The fusible conductor of an 80 A class gG fuse link has to carry its current for years and open once, in quartz sand, at 500 V AC and up to 120 kA.

1. It joins two silvered copper feet whose facing surfaces are 40.1 mm apart. Each offers a face 17 mm wide and 22 mm across for the joint.
2. A parallel indicator wire runs 8.5 mm or more from the centre line and mustn't be touched.
3. The whole link may lose at most 7.5 W at 80 A.
4. It carries 100 A for 2 h, opens within 2 h at 128 A, and within 0.1 s at 1,100 A.
5. A tin preform 10 mm long, 0.1 g, is available to bring on slow opening.
6. Errors in the feet's spacing mustn't strain the weakest sections.

Make 300,000 a year.

Slow and fast faults need different weak places in one strip. Copper, 10 × 0.15 mm, is punched and bent in a progressive die.

For short circuits there are four rows of three 2.3 mm holes. Each row keeps (10 − 6.9) × 0.15 = 0.47 mm². The arcs burn in series, so each must build 500 × √2 / 4 = 177 V to match the supply's peak. An 8 mm pitch leaves 5.7 mm between the holes of neighbouring rows.

For overload, a square V-groove across the middle holds the tin, which melts near 230 °C and dissolves the copper beneath. Whether it opens at 128 A has to be tested.

A kink 1.2 mm deep, beyond the last row, gives in length before the necks are pulled. Tabs 5 mm long at both ends lie flat on the feet for spot welding. The strip's edge is 5 mm from the centre line, well clear of the wire.

The part in CadQuery (millimetres):

```python
"""Element. Four rows of necks break a short circuit; the tin in the middle groove parts the strip on overload."""

import cadquery as cq

LENGTH = 78.5
LUG_GAP = 44  # between the lugs; the standard allows 43.5 to 46.5
FOOT_T = 2
NIP = 0.05  # the foot's top over the gasket, where the screws squeeze that most
STRIP_W, STRIP_T, STRIP_R, TAB_L = 10, 0.15, 0.3, 5
NECK_HOLE, NECK_PITCH, NECK_HOLES, ROW_PITCH, ROWS = 2.3, 3.35, 3, 8, 4  # 0.47 mm2 left in each row
GROOVE_H = 1.5
KINK_Z, KINK_H = 16, 1.2  # gives in length, so that the necks aren't pulled
MID = LENGTH / 2
PLATE_IN = MID + LUG_GAP / 2
BLADE_Z = PLATE_IN + NIP
STRIP_L = 2 * (BLADE_Z - FOOT_T - MID)
STRIP_END = (STRIP_L - STRIP_T) / 2
# a closed loop, twice as deep as the tabs, which are cut to length below
ELEMENT_PATH = [(2 * TAB_L, STRIP_END), (0, STRIP_END), (0, KINK_Z + KINK_H), (-KINK_H, KINK_Z), (0, KINK_Z - KINK_H),
                (0, GROOVE_H), (GROOVE_H, 0), (0, -GROOVE_H), (0, -STRIP_END), (2 * TAB_L, -STRIP_END)]

loop = cq.Wire.makePolygon([cq.Vector(0, y, z) for y, z in ELEMENT_PATH], close=True)
loop = loop.fillet2D(STRIP_R + STRIP_T / 2, loop.Vertices())
skins = loop.offset2D(STRIP_T / 2) + loop.offset2D(-STRIP_T / 2)

beyond_tabs = cq.Workplane("XY", origin=(0, 2 * TAB_L, 0)).box(2 * STRIP_W, 2 * TAB_L, 2 * STRIP_L)
neck_holes = (
    cq.Workplane("XZ")
    .rarray(NECK_PITCH, ROW_PITCH, NECK_HOLES, ROWS)
    .circle(NECK_HOLE / 2)
    .extrude(STRIP_T, both=True)
)

element = (
    cq.Workplane("YZ")
    .newObject(skins)
    .toPending()
    .extrude(STRIP_W / 2, both=True)
    .cut(beyond_tabs)
    .cut(neck_holes)
)

result = element
```
